An M3 button-head screw in the end of a drone motor's shaft has to hold the rear bearing's inner ring, and this part carries its force across. Take the inner ring's rear face as datum and measure away from the bearing. The ring is 6 mm in bore and 8.2 mm outside; the fixed shield round it starts at 8.6 mm.

The shaft, 5.995 mm across, sticks out 0.6 mm and must not take the clamping force. The screw's head is 5.7 mm wide and 1.65 mm high, and the drone's arm lies at 4.7 mm. The screw clamps with 830 N, and propeller thrust adds up to 30 N. It all turns together at up to 8,900 rpm. Yearly need: 3,000.

The force must reach the inner ring and miss the shaft's end, so the washer is a shallow cup. Its recess is 1 mm deep over a shaft that sticks out 0.6 mm, which leaves 0.4 mm for the screw to draw up. The recess is 6.1 mm wide, so the shaft's end centres the washer and keeps it in balance.

The outside is 8.2 mm, the same as the inner ring, and clears the fixed shield by 0.2 mm. The rim's contact face is about 21 mm², or 40 MPa at 830 N. The web under the screw's head is 1.5 mm thick; sheared round the 5.7 mm head it sees about 31 MPa.

With the head on it, the stack is 4.15 mm high and stays 0.55 mm off the arm. It is turned from C360 brass bar, which cuts cleanly, with bearing face and cup in one chucking so that they run true.

CAD program (CadQuery, mm):

```python
"""Thrust washer. Its cup is centred on the shaft's end; its rim clamps the rear bearing's inner ring.

z = 0 is the face under the screw's head, and z runs towards the bearing: the rim meets the inner ring's rear face, the brief's datum, at z = 2.5.
"""

import cadquery as cq

EDGE = 0.1  # edge break, on both outer edges
BEARING_BORE = 6
INNER_RING_D = 8.2
WASHER_BORE, WASHER_WEB, WASHER_CUP, WASHER_PLAY = 3.2, 1.5, 1, 0.1

cup = BEARING_BORE + WASHER_PLAY
washer = (
    cq.Workplane("XY")
    .circle(INNER_RING_D / 2)
    .extrude(WASHER_WEB + WASHER_CUP)
    .edges("%CIRCLE")
    .chamfer(EDGE)
    .faces(">Z")
    .workplane(origin=(0, 0, 0))
    .cboreHole(WASHER_BORE, cup, WASHER_CUP)
)

result = washer
```
